- Centres a delivery robot on its charging dock as it backs in. 20 a year.
- Datum: the robot's centreline at the rear edge of its battery tray. Heights are from the floor.
- The tray is 4 mm aluminium. Its underside, at 72 mm, is flat for 74 mm to each side, with two M3 threads 6 mm ahead of the edge and 12 mm either side of centre.
- The dock's tongue is 46 mm wide with its top at 62 mm. It may arrive 15 mm off centre, must end within 1 mm of centre, and stops level with the tray's edge.
- Charging brushes pass underneath at 52 mm: stay above 53 mm.
- Keep clear of the contacts, which begin 16 mm ahead of the edge, and of the rear cover, 40 mm behind it.
- Keep clear of the tray's flanges and the side walls too: from 80 mm either side of centre they hang down to 48 mm, and they end 1 mm behind the edge.
- Side push up to 160 N.
- Dry indoor floors, some grit.

The tongue needs a funnel, a short straight throat and an end stop, all hung from one narrow strip of tray. I print them as one piece in PA12; twenty a year would not pay for a mould.

Two shoes, 8 mm thick, leave a throat of 47 mm, which gives the tongue 0.5 mm of play each side. Behind it they flare to 79 mm, more than the 76 mm that a tongue 15 mm off centre needs, so it still lands on a slope. The shoes' undersides are at 54 mm, above the brushes.

A throat of 48 mm would be too wide. Its play alone would use up the 1 mm allowed, and M3 screws in 3.4 mm holes let the guide sit another 0.2 mm to one side, so the robot could end 1.2 mm off centre. With 47 mm it ends within 0.7 mm.

A bridge 12.5 mm high joins the shoes and seats against the tray. Its rear face lies level with the tray's edge. The bridge's underside is at 59.5 mm, so it catches the top 2.5 mm of the tongue and stops it.

A push of 160 N at the mouth, 39 mm from the screws, makes 6.2 N m. The slope there stands at 29 degrees, so the push brings 88 N of thrust with it, 38 mm off centre, which adds 3.4 N m. On two screws in the tray's present threads, 24 mm apart, that would be about 400 N each, and with their shares of push and thrust up to 450 N.

Those two are not enough for that. A clamp on PA12 slackens, so the shanks must take the load, and the deep bridge is no help: spread along its 12.5 mm, 450 N would bend a shank with 2.8 N m, and an M3 screw of class 10.9 yields at about 1.2 N m. So the guide has two more M3 screws 60 mm either side of centre, in line with the others, with their heads sunk 5.5 mm into the shoes. Even alone, those two would carry about 150 N each, or 0.9 N m. They need threads that the tray lacks: I ask its designer for two more M3, 6 mm ahead of the edge and 60 mm either side of centre.

CAD program (OpenSCAD, mm):

```openscad
// Dock guide. Two shoes under a bridge, which centre the robot on the dock's tongue.
//
// x points to the robot's rear, with the tray's rear edge at x = 290; y = 0 is the centreline and z the height from the floor.

$fn = 96;
eps = 0.01;

SIDES = [-1, 1];  // left, right
CLEAR_3 = 3.4;  // ISO 273 medium
WALL_T = 4;
WALL_REAR = 300;
TRAY_Z = 76;
TRAY_X = [-122, 290];
BLOCK_SEAT_Z = 59.5;
DOCK_X = [278, 325];
DOCK_Y = [23.5, 100];
DOCK_Z = [54, 62];
DOCK_BRIDGE = 70;
DOCK_SCREW_AT = [284, 12, 60];  // screws: x, then y of the inner and outer pair

x0 = DOCK_X[0];
x1 = DOCK_X[1];
y0 = DOCK_Y[0];
y1 = DOCK_Y[1];
heel = WALL_REAR - WALL_T;

module slab(xs, ys, zs) {
    translate([xs[0], ys[0], zs[0]])
        cube([xs[1] - xs[0], ys[1] - ys[0], zs[1] - zs[0]]);
}

// Rounds the inner corners, then the outer ones.
module rounded(radius) {
    offset(r = radius) offset(delta = -radius)
        offset(r = -radius) offset(delta = radius)
            children();
}

module shoe(s) {
    points = [
        [x0, y0], [heel, y0], [x1, y0 + 16], [x1, y1],
        [heel, y1], [heel, DOCK_BRIDGE], [x0, DOCK_BRIDGE]
    ];
    translate([0, 0, DOCK_Z[0]])
        linear_extrude(DOCK_Z[1] - DOCK_Z[0])
            rounded(4)
                polygon([for (p = points) [p[0], s * p[1]]]);
}

difference() {
    union() {
        for (s = SIDES) shoe(s);
        slab([x0, TRAY_X[1]], [-DOCK_BRIDGE, DOCK_BRIDGE], [BLOCK_SEAT_Z, TRAY_Z - WALL_T]);
    }

    for (s = SIDES) {
        for (y = [DOCK_SCREW_AT[1], DOCK_SCREW_AT[2]])
            translate([DOCK_SCREW_AT[0], s * y, BLOCK_SEAT_Z - eps])
                cylinder(d = CLEAR_3, h = 20);

        // sinks the outer pair's heads into the shoes
        translate([DOCK_SCREW_AT[0], s * DOCK_SCREW_AT[2], BLOCK_SEAT_Z - 8])
            cylinder(d = 7, h = 8);
    }
}
```
